A 7 U card subrack holds the heater controls of a plasma etcher. We need its right-hand side, 60 a year. Measure x from the rack's centre line, y from mid-height and depth from the uprights' front face. The upright takes M6 screws at x 232.55, y ±117.5; its inner edge is at x 225.5. Two decks and a bar end at x 207.3. The decks have M4 threads at y ±136, depths 29.75 and 145.75, and the bar has one at y 6, depth 170.5. The rear cover takes 2.9 mm screws at depth 196, y 0 and ±130. A handle in front has M4 threads at x 221, y −38 and −140, screwed from behind. The loaded subrack weighs 8 kg and hangs by its two sides alone. Pulling out a module adds up to 90 N, nearly all on one side. The space is 311 mm high.

Side wall and rack ear are one piece of 2.5 mm aluminium 5052 with a single fold, so no joint lies between the decks and the upright. It is laser cut and powder coated.

The wall stands against the decks' ends at x 207.3 and runs 204 mm back, 8 mm past the rear cover's screws. Its outer face is at x 209.8. That leaves room behind the ear for the 7 mm heads of the handle's screws, between the wall and the upright's edge.

The ear is 34 mm wide, and its 10.3 x 6.8 mm slots allow for errors between the uprights. I assume that one rack screw takes the whole 90 N, more than its share of pull and weight, and that only 60 mm of ear works. The fold then sees 90 × 22.75 / (60 × 2.5² / 6) = 33 MPa.

At 310.35 mm high it leaves 0.8 mm in the 7 U.

CAD program (build123d, mm):

```python
"""Right cheek. Side plate of the subrack, with its rack ear."""

from build123d import *

U = 44.45
PANEL_W = 482.6
PANEL_GAP = 0.8
HOLE_X = 465.1 / 2
HOLE_STEP = 15.875
RACK_SLOT = (10.3, 6.8)
BAYS = {  # lowest unit, units high, height of the rack screws above and below the middle
    "distribution": (32, 4, 50.8), "subrack": (25, 7, 3 * U - HOLE_STEP), "fans": (24, 1, HOLE_STEP), "supply": (22, 2, 38.1),
    "upper blank": (21, 1, 0), "vent": (20, 1, HOLE_STEP), "middle blank": (19, 1, 0), "interlock": (18, 1, HOLE_STEP),
    "adapter": (14, 4, 50.8), "generator": (7, 4, 50.8), "cover": (5, 2, 38.1), "transformer": (1, 4, 50.8), "lower blank": (0, 1, 0),
    "mains": (20, 4, 50.8), "rear cover": (2, 3, U - HOLE_STEP), "entry": (0, 2, 38.1)}
CLEAR = {2.9: 3.2, 3: 3.4, 4: 4.5, 5: 5.5, 6: 6.6, 10: 11, 12: 13.5}
COVER_SCREW = 10
HANDLE_X = 221
HANDLE_HOLES = 51
FACE_T, MODULE_PITCH, MODULE_GAP = 2.5, 69, 0.6
SUBRACK_H, SUBRACK_X, SUBRACK_DEPTH, SUBRACK_HANDLE_Y = 7 * U - PANEL_GAP, 3 * MODULE_PITCH + MODULE_GAP / 2, 204, -89
DECK_L = 175.5
DECK_SCREW_Y = 136
DECK_SCREW_SPAN = 116
BACK_BAR = 10
BACK_BAR_Y = 6
BACK_Z = -186
BACK_SCREW_PITCH = 130


def fold(points, t):
    """Section of a sheet that lies to the left of the line through the points; each bend has an inside radius of t."""
    line = [Vector(p) for p in points]
    ways = [(b - a).normalized() for a, b in zip(line, line[1:])]
    left = [Vector(-w.Y, w.X) for w in ways]
    other = [p + (a + b) * (t / (1 + a.dot(b))) for p, a, b in zip(line, left[:1] + left, left + left[-1:])]
    with BuildSketch() as section:
        Polygon(*line, *other[::-1], align=None)
        for p, q, a, b in zip(line[1:], other[1:], ways, ways[1:]):
            outer, inner = (p, q) if a.cross(b).Z > 0 else (q, p)
            fillet(section.vertices().sort_by_distance(inner)[0], t)
            fillet(section.vertices().sort_by_distance(outer)[0], 2 * t)
    return section.sketch


def pierce(points, d, plane=Plane.XY, depth=1000):
    """Round holes, so deep to both sides of the plane."""
    with BuildSketch(plane) as holes:
        with Locations(*points):
            Circle(d / 2)
    extrude(holes.sketch, depth, both=True, mode=Mode.SUBTRACT)


def corners(w, h, x=0, y=0):
    return [(x + i * w / 2, y + j * h / 2) for i in (-1, 1) for j in (-1, 1)]


def row(count, pitch):
    return [(k - (count - 1) / 2) * pitch for k in range(count)]


def rack_screws(bay):
    return [(x, y) for x in (-HOLE_X, HOLE_X) for y in sorted({-BAYS[bay][2], BAYS[bay][2]})]


def handle_holes(y):
    return corners(2 * HANDLE_X, 2 * HANDLE_HOLES, 0, y)


DECK_SCREWS = corners(2 * DECK_SCREW_Y, DECK_SCREW_SPAN, 0, -DECK_L / 2)
BACK_BAR_Z = BACK_BAR / 2 - DECK_L
BACK_SCREWS = [(y, BACK_Z - COVER_SCREW) for y in row(3, BACK_SCREW_PITCH)]

with BuildPart() as cheek:
    extrude(Plane.XZ * fold([(PANEL_W / 2, FACE_T), (SUBRACK_X, FACE_T), (SUBRACK_X, -SUBRACK_DEPTH)], FACE_T), SUBRACK_H / 2, both=True)
    with BuildSketch(), Locations(*rack_screws("subrack")):
        SlotOverall(*RACK_SLOT)
    extrude(amount=FACE_T, mode=Mode.SUBTRACT)
    pierce(handle_holes(SUBRACK_HANDLE_Y), CLEAR[4])
    pierce([*DECK_SCREWS, (BACK_BAR_Y, BACK_BAR_Z)], CLEAR[4], Plane.YZ)
    pierce(BACK_SCREWS, CLEAR[2.9], Plane.YZ)

result = cheek.part
```
